We need a guard that keeps carton dust out of the bearing at the cable end of a conveyor roller. It stands still on a fixed shaft while the roller turns round it at 198 rpm.

All distances run outward from the bearing's face:
- Shaft: 15.0 mm diameter up to a shoulder at 7 mm, with a groove 14.3 mm in diameter from 4.4 to 5.5 mm. From 6.5 mm to the shoulder it tapers to 14.4 mm, as a lead.
- A circlip lies against the bearing from 0 to 1 mm and reaches 21.5 mm across.
- The roller's turning lip has a 24.5 mm bore and ends at 2.75 mm.
- The conveyor rail may come as close as 7 mm.

It goes on from the outer end by a straight push, once, and carries no load. Indoor use, 0 to 40 °C. Quantity: 100,000 a year.

The collar has to close the ring-shaped opening without touching the lip. A shield 23.5 mm across leaves 0.5 mm all round. It spans 1 to 2.75 mm from the bearing, so it covers the circlip and ends flush with the lip. A narrower body, 18 mm across, continues to 7 mm and stops level with the shaft's shoulder.

The shaft's groove can hold it without another piece. A bead of 14.4 mm bore snaps in: its inner side slopes, to ride over the shaft, and its outer side is square, to resist being pulled off. The bead must stretch about 4% on the way, which acetal bears once. The remaining bore is 14.92 mm, a light grip on the shaft.

It is injection moulded. Two core pins meet at the bead, so nothing is undercut.

CAD program (build123d, mm):

```python
"""Dust collar. The bearing's face is at z = 0, and outward is -z."""

from build123d import *

FLANGE_T = 2.75
SHOULDER = 7  # from the bearing's face to the shaft's shoulder
PRESS = 0.04
SLIP = 0.05
EDGE = 0.5
MAIN_BORE = 15
CLIP_T, GROOVE_D, GROOVE_W = 1, 14.3, 1.1  # circlip DIN 471 15 x 1
SHIELD_D = 23.5
COLLAR_D = 18
COLLAR_GROOVE_AT = -5.5
COLLAR_CATCH_AT = COLLAR_GROOVE_AT + 0.2


def half_section(*points):
    """A profile of (radius, z) points, to revolve."""
    with BuildSketch(Plane.XZ) as profile:
        with BuildLine():
            Polyline(*points, close=True)
        make_face()
    return profile.sketch


# It shields circlip and bearing, and its bead snaps into a groove of the shaft
bore, bead, catch = (MAIN_BORE - 2 * PRESS) / 2, GROOVE_D / 2 + SLIP, COLLAR_CATCH_AT
with BuildPart() as collar:
    revolve(half_section((bore, -SHOULDER), (COLLAR_D / 2 - 0.1, -SHOULDER), (COLLAR_D / 2, -FLANGE_T), (SHIELD_D / 2, -FLANGE_T),
                         (SHIELD_D / 2, -CLIP_T), (bore, -CLIP_T), (bore, COLLAR_GROOVE_AT + GROOVE_W),
                         (bead, catch + EDGE), (bead, catch), (bore, catch)), Axis.Z)

result = collar.part
```
